In a robot's forearm a thin tube turns the tool. We need the gear that drives the tube's rear end. Positions are along the tube's axis from the front face of the gear's bearing, forward positive.
- Bearing: 30 × 42 × 7 mm, from −7 to 0. The case floor is also at 0.
- Tube: 22 mm outside, 20 mm inside, ending at −13.5 in two tangs, 4 mm long and 9.96 mm across their flats.
- A standing liner of Ø15 runs through everything.
- Pinion: module 1, 18 teeth, 20°, 39 mm away, teeth from +1 to +9.5. Opposite, also 39 mm away, turns a Ø14.5 hub that carries another gear from +10.5.
- A cap behind has a Ø32 bore and its floor at −15.5.
- Torque on the tube: 7 N m at peak, at up to 400 rpm, in grease.
- The tube has to pull out forward, and must not push the gear along.
- Teeth can't be ground here. 300 a year.

The centres of 39 mm call for 60 teeth, a reduction of 3.33. Their Ø62 tips pass the hub opposite by 0.75 mm. The tooth force is 7,000 / 30 = 233 N on a 7.5 mm face, about 78 MPa at the root. Hobbed and case-hardened 16MnCr5 carries that easily. Unground flanks get 0.12 mm of backlash in the mesh.

The gear hangs on one bearing. Its Ø30 hub is ground for a press fit, and a Ø33 shoulder at the bearing's front face keeps the teeth 1.5 mm off the case floor.

The tube slides into a 22.15 mm bore. At the rear a lip narrows to Ø18, which clears the liner by 1.5 mm, and a 10 mm slot across it takes the tangs. Each tang bears about 380 N on 4 mm², or 95 MPa. The slot is 4.5 mm deep and the tube stops 0.5 mm short of the lip and of the hub's end, so only the bearing places the gear. Retaining compound takes up the tangs' play.

The part in CadQuery (millimetres):

```python
"""T gear. z runs forward along the tube's axis; the bearing's front face, the brief's 0, is at z = 80."""

import math
import cadquery as cq

UPPER_ARM = 550
LEAD_IN = 0.5
PRESS = 0.012


class Turned:
    """The outer and inner contours of a round piece, as (radius, z) with z rising."""

    def __init__(self, outer, inner):
        self.outer = outer
        self.inner = inner


def stepped(start, steps, inside=False, edge=LEAD_IN):
    """A contour from (diameter, z of its end) steps, with its outside corners broken."""
    points, way = [], -1 if inside else 1
    for k, (d, end) in enumerate(steps):
        for z, sense, j in ((start, 1, k - 1), (end, -1, k + 1)):
            drop = way * (d - steps[j][0]) / 2 if 0 <= j < len(steps) else edge * 2
            c = min(edge, drop / 2) if drop > 0.4 else 0
            points += [(d / 2 - way * c, z), (d / 2, z + sense * c)][::sense] if c else [(d / 2, z)]
        start = end
    return points


def spin(turned):
    points = [*turned.outer, *turned.inner[::-1]]
    return cq.Workplane("XZ").polyline(points).close().revolve(360, (0, 0, 0), (0, 1, 0))


def level(z):
    return cq.Workplane("XY", origin=(0, 0, z))


class Spur:
    def __init__(self, module, teeth, z0, z1, backlash=0.16):
        self.module = module
        self.teeth = teeth
        self.z0 = z0
        self.z1 = z1
        self.backlash = backlash  # of the mesh; each gear takes half

    def tip(self):
        return self.module * (self.teeth + 2)


PRESSURE_ANGLE = 20
CASE_FLOOR_Z = 80
T_GEAR = Spur(1, 60, 81.5, 89, 0.12)
T_TUBE = (22, 20, 66.5, UPPER_ARM - 109)
TANG_PLAY = 0.5  # a tang's root and its end stand so far off, so that only the bearing places the gear
T_TANG_W, T_TANG_L, T_GEAR_LIP_D = 10, 4, 18
T_GEAR_Z0 = T_TUBE[2] - TANG_PLAY
BOND = 0.15  # play of the drawn tube in the gear's bore
T_GEAR_BLANK = Turned(stepped(T_GEAR_Z0, [(30 + PRESS, CASE_FLOOR_Z), (33, T_GEAR.z0), (T_GEAR.tip(), T_GEAR.z1)], edge=0.3),
                      stepped(T_GEAR_Z0, [(T_GEAR_LIP_D, T_GEAR_Z0 + T_TANG_L), (T_TUBE[0] + BOND, T_GEAR.z1)], True))


def involute(angle):
    return math.tan(angle) - angle


def gap_angle(radius, module, teeth, backlash):
    """Half the angle of a tooth gap at that radius."""
    pitch, pressure = module * teeth / 2, math.radians(PRESSURE_ANGLE)
    at_radius = math.acos(min(pitch * math.cos(pressure) / radius, 1))
    return math.pi / (2 * teeth) + backlash / (4 * pitch) - involute(pressure) + involute(at_radius)


def spur_gaps(gear):
    """A tooth stands on +x."""
    pitch = gear.module * gear.teeth / 2
    root, tip = pitch - 1.25 * gear.module, pitch + 1.2 * gear.module

    def flank(r, way):
        a = gap_angle(r, gear.module, gear.teeth, gear.backlash)
        return r * math.cos(a), way * r * math.sin(a)

    gap = (
        level(gear.z0)
        .moveTo(*flank(root, 1))
        .threePointArc(flank(pitch, 1), flank(tip, 1))
        .lineTo(*flank(tip, -1))
        .threePointArc(flank(pitch, -1), flank(root, -1))
        .close()
        .extrude(gear.z1 - gear.z0)
        .val()
    )
    return (
        cq.Workplane("XY")
        .polarArray(0, 180 / gear.teeth, 360, gear.teeth)
        .eachpoint(lambda loc: gap.moved(loc))
    )


t_gear_slot = level(T_GEAR_Z0).slot2D(T_GEAR.tip(), T_TANG_W).extrude(T_TANG_L + TANG_PLAY)

result = spin(T_GEAR_BLANK).cut(t_gear_slot).cut(spur_gaps(T_GEAR))
```
